- The rear bumper bar of a driverless pallet truck. A rubber switching edge, 25 high and 20 deep, is stuck along its outside and stops the truck on touch.
- Datum: x rearward, y from the middle, z from the floor. The body behind it is 750 wide and ends at x = 636, with round corners.
- Each end meets a steel block whose rear face is at x = 352, from y = 381 to 413 and z = 27 to 57.
- Two stays from the body meet its inner side at y = ±210.
- The platform's brackets reach x = 764, above z = 92. The rubber must lead them, and stay inside x = 820.
- A laser scanner sweeps over the bar 70 above the floor.
- Worst push: the drive's full 4.2 kN against a flat wall.
- Yearly need: 200.

The rubber needs an unbroken backing 25 high, so I start from 25 x 12 flat bar in S355 and bend it into a U. A single bar has no joints for the rubber to bridge.

The bar's centre line is at x = 766, which puts the rubber's face at 792, 28 behind the brackets. Centred 42 above the floor, its top is at 54.5 and stays below the scanner's sweep. The sides run at y = ±387, 6 clear of the body. The corners have a radius of 90, seven and a half times the thickness.

Against a flat wall, 4.2 kN spreads over the 594 straight at 7 N/mm. Between stays 420 apart that is 7 x 420² / 8, or 154 N m, and at most 257 MPa in the bar, which S355 takes. A narrow post at mid-span would bend it under full drive, so there I rely on the rubber edge cutting the drive.

The part in CadQuery (millimetres):

```python
"""Bumper. Here z = 0 is the bar's mid-height, 42 above the floor; x and y are the truck's."""

import cadquery as cq

BUMPER = 25
BUMPER_T = 12
BUMPER_Y = 387
BUMPER_X = (352, 766)
BUMPER_R = 90


def block(grow):
    """The block within the bar's centre line, grown sideways and forwards, its front corners rounded."""
    return (
        cq.Workplane("XY", origin=(BUMPER_X[0], 0, 0))
        .box(
            BUMPER_X[1] - BUMPER_X[0] + grow,
            2 * (BUMPER_Y + grow),
            BUMPER,
            centered=(False, True, True),
        )
        .edges("|Z and >X")
        .fillet(BUMPER_R + grow)
    )


result = block(BUMPER_T / 2).cut(block(-BUMPER_T / 2))
```
